At the mouth of a robot's telescopic boom, an anodised aluminium tube of 50 mm, drawn and not ground, slides in and out by 390 mm at 13 mm/s. It needs a guide that sits in the outer tube, which is 70 mm outside and bored to 61 mm for a depth of 56 mm. Fully out, the load presses on the guide with about 2.2 kN, and a collar on the inner tube runs against its rear end with up to 2.5 kN. A clamp ring of 70.2 mm bore fits over the tube's end and holds whatever stands up to 5 mm in front of it. A screw with a 7 mm dog comes through ring and tube 22 mm behind the end. 40 a year.

Slow sliding under side load, with a stop that strikes the end, suits bronze better than a thin plastic liner. Phosphor bronze tube is turned to size, which at this number needs no tooling.

The body is 55 mm long and the flange 5, so the tube slides on 60 mm. Spread over 50 × 60 mm, 2.2 kN is 0.7 MPa; the edges see more as the tube leans, and are chamfered. The bore is 50.3 mm, because a drawn tube is neither quite round nor quite to size. Outside, 60.92 mm slips into the 61 mm seat by hand.

The stop pushes the bush forward, out of the boom. A flange of 69.5 mm, which fits inside the clamp ring, passes that push to the ring. A 7.2 mm hole, 22 mm behind the flange, takes the screw's dog, so the bush can't turn.

CAD program (CadQuery, mm):

```python
"""Nose bush."""

import cadquery as cq

SLIP = 0.04
RAW = 0.2
BOOM_D = 70
BOOM_TO = 150
BOOM_SEAT = 61  # the outer tube's end is bored for the bush's body
INNER_D = 50
COLLAR_SCREW_X = 128
NOSE_BUSH_L = 55

d, way = BOOM_SEAT - 2 * SLIP, INNER_D + RAW + 0.1

body = cq.Workplane("XY").circle(d / 2).circle(way / 2).extrude(-NOSE_BUSH_L)
flange = cq.Workplane("XY").circle((BOOM_D - 0.5) / 2).circle(way / 2).extrude(5)
screw_hole = (
    cq.Workplane("XZ", origin=(0, -BOOM_SEAT / 2, COLLAR_SCREW_X - BOOM_TO))
    .circle(7.2 / 2)
    .extrude(-7)
)

bush = (
    body.union(flange)
    .faces("<Z").edges().chamfer(1)
    .faces(">Z").edges(cq.selectors.RadiusNthSelector(0)).chamfer(0.5)
    .cut(screw_hole)
)

result = bush
```
